- Divides one air supply into five equal branches, inside a flat box on a child's wrist.
- Datum: the joint face with its lid, upright in the box. The lid is an ABS plate, 43 × 9 mm with round ends, that brings the air in. A tongue on it, 39.9 × 5.9 mm, stands 1.5 mm past the datum. Round the tongue, 0.6 mm in from the plate's edge, runs a ridge for an ultrasonic weld, 0.7 mm wide and 0.4 mm high before it melts. The joint is permanent and airtight.
- Branches: five soft polyurethane tubes, 6 mm outside and 3 mm bore, leaving square to the datum on the side away from the lid. They are pushed on by hand.
- Room: 11 mm high, 15 mm deep from the datum to the end of the fittings.
- Pressure 150 kPa at most, 70 kPa suction.
- Each branch passes about 30 cm³ of free air in a second.
- 10,000 a year.

The box is flat, so the five outlets stand in one row. At 8 mm pitch, tubes that swell to about 6.7 mm over the barbs still have 1.3 mm between them.

The body is a trough, 5.5 mm deep with 1.5 mm walls. Its gallery is 4 mm deep and far wider than the outlets, so all five see the same pressure. Each barb is 6.5 mm long: a 2.9 mm tip starts in the tube's 3 mm bore, and the 4.2 mm crest opens it by 40%. The 1.4 mm bore carries 30 cm³/s at about 20 m/s, which loses little.

ABS suits ultrasonic welding to the ABS lid. At 150 kPa the lid is pushed off with less than 50 N, little for a weld some 90 mm round. A 0.4 mm chamfer at the gallery's mouth leads the tongue in and takes the melt. The mould parts through the barbs, and one slide forms the weld face, gallery and bores.

The model, in FreeCAD:

```python
"""Splitter. The origin is the middle of the wrist box, with z up: the joint face with the lid lies at y = 16.8, and the barbs point to -y."""

import math
import FreeCAD as App
import Part
from FreeCAD import Vector

BOX_REAR = 19.5
DRAFT = 1
LEAN = math.tan(math.radians(DRAFT))
WALL = 1.2
PLAY = 0.1
PORTS = {"little": (-37, -9.8, -2.2, -26), "ring": (-17, -17.7, 0, -16), "middle": (2, -19.1, 0, 3), "index": (23.5, -16.3, 0, 26), "thumb": (41.3, -3.5, 0, 92)}
SPLITTER_LENGTH, SPLITTER_HEIGHT, SPLITTER_DEPTH, SPLITTER_WALL = 43, 9, 5.5, 1.5
LID_THICK = 1.4
BARB_PITCH = 8
MELT_TRAP = 0.4
LID_Y = BOX_REAR - WALL - PLAY
SPLITTER_Y = LID_Y - LID_THICK
BARB_D, BARB_CREST, BARB_TIP, BARB_LENGTH, BARB_BORE = 3.5, 4.2, 2.9, 6.5, 1.4  # the tip starts in the tube's bore, the crest opens it by 40%
BARB_CONE = 3


def barb_rows(d, crest, tip, length):
    """(distance from the root, radius) of a tube barb."""
    return [(0, d / 2), (length - BARB_CONE - 0.2, d / 2), (length - BARB_CONE, crest / 2), (length, tip / 2)]


def round_section(rows):
    """Half of a piece that is round about y, from its corners (y, radius)."""
    points = [Vector(r, y, 0) for y, r in rows]
    return Part.Face(Part.makePolygon(points + points[:1]))


BARBS = dict(zip(PORTS, [k * BARB_PITCH for k in range(-2, 3)]))
BARB_ROOT = SPLITTER_Y - SPLITTER_DEPTH


def splitter_outline(inset=0.0, y=SPLITTER_Y):
    r = SPLITTER_HEIGHT / 2 - inset
    x = (SPLITTER_LENGTH - SPLITTER_HEIGHT) / 2
    return Part.Wire([
        Part.LineSegment(Vector(-x, y, -r), Vector(x, y, -r)).toShape(),
        Part.Arc(Vector(x, y, -r), Vector(x + r, y, 0), Vector(x, y, r)).toShape(),
        Part.LineSegment(Vector(x, y, r), Vector(-x, y, r)).toShape(),
        Part.Arc(Vector(-x, y, r), Vector(-x - r, y, 0), Vector(-x, y, -r)).toShape(),
    ])


def tapered_slot(inset, depth, taper):
    """A slot that goes down from the weld face and narrows by taper degrees a side."""
    end = inset + depth * math.tan(math.radians(taper))
    return Part.makeLoft([splitter_outline(inset), splitter_outline(end, SPLITTER_Y - depth)], True, True)


def roof(y, way):
    """All that lies beyond a face at y, towards way; the face leans back above and below z = 0, for draft."""
    lean = way * SPLITTER_HEIGHT * 1.5 * LEAN
    corners = [(y - lean, -SPLITTER_HEIGHT), (y, 0), (y - lean, SPLITTER_HEIGHT), (y + way, SPLITTER_HEIGHT), (y + way, -SPLITTER_HEIGHT)]
    points = [Vector(-SPLITTER_LENGTH, py, pz) for py, pz in corners]
    return Part.Face(Part.makePolygon(points + points[:1])).extrude(Vector(2 * SPLITTER_LENGTH, 0, 0))


def splitter_room():
    """The gallery and the five bores that leave it."""
    gallery = tapered_slot(SPLITTER_WALL, SPLITTER_DEPTH - SPLITTER_WALL, DRAFT)
    trap = tapered_slot(SPLITTER_WALL - MELT_TRAP, MELT_TRAP + PLAY, 45)
    length = SPLITTER_WALL + PLAY + BARB_LENGTH
    radius = BARB_BORE / 2 + 0.08
    end_radius = radius - length * math.tan(math.radians(DRAFT / 2))
    start = BARB_ROOT + SPLITTER_WALL + PLAY
    bores = [Part.makeCone(radius, end_radius, length, Vector(x, start, 0), Vector(0, -1, 0)) for x in BARBS.values()]
    return gallery.multiFuse([trap] + bores).removeSplitter()


rows = [(BARB_ROOT - s, r) for s, r in barb_rows(BARB_D, BARB_CREST, BARB_TIP, BARB_LENGTH)]
body = Part.Face(splitter_outline()).extrude(Vector(0, -SPLITTER_DEPTH, 0))
body = body.cut(roof(BARB_ROOT, -1))
section = round_section([(BARB_ROOT + 1, 0), (BARB_ROOT + 1, BARB_D / 2), *rows[1:], (BARB_ROOT - BARB_LENGTH, 0)])
barb = section.revolve(Vector(0, 0, 0), Vector(0, 1, 0), 360)
body = body.multiFuse([barb.translated(Vector(x, 0, 0)) for x in BARBS.values()]).removeSplitter()
body = body.cut(splitter_room())

result = body
Part.show(result)
```
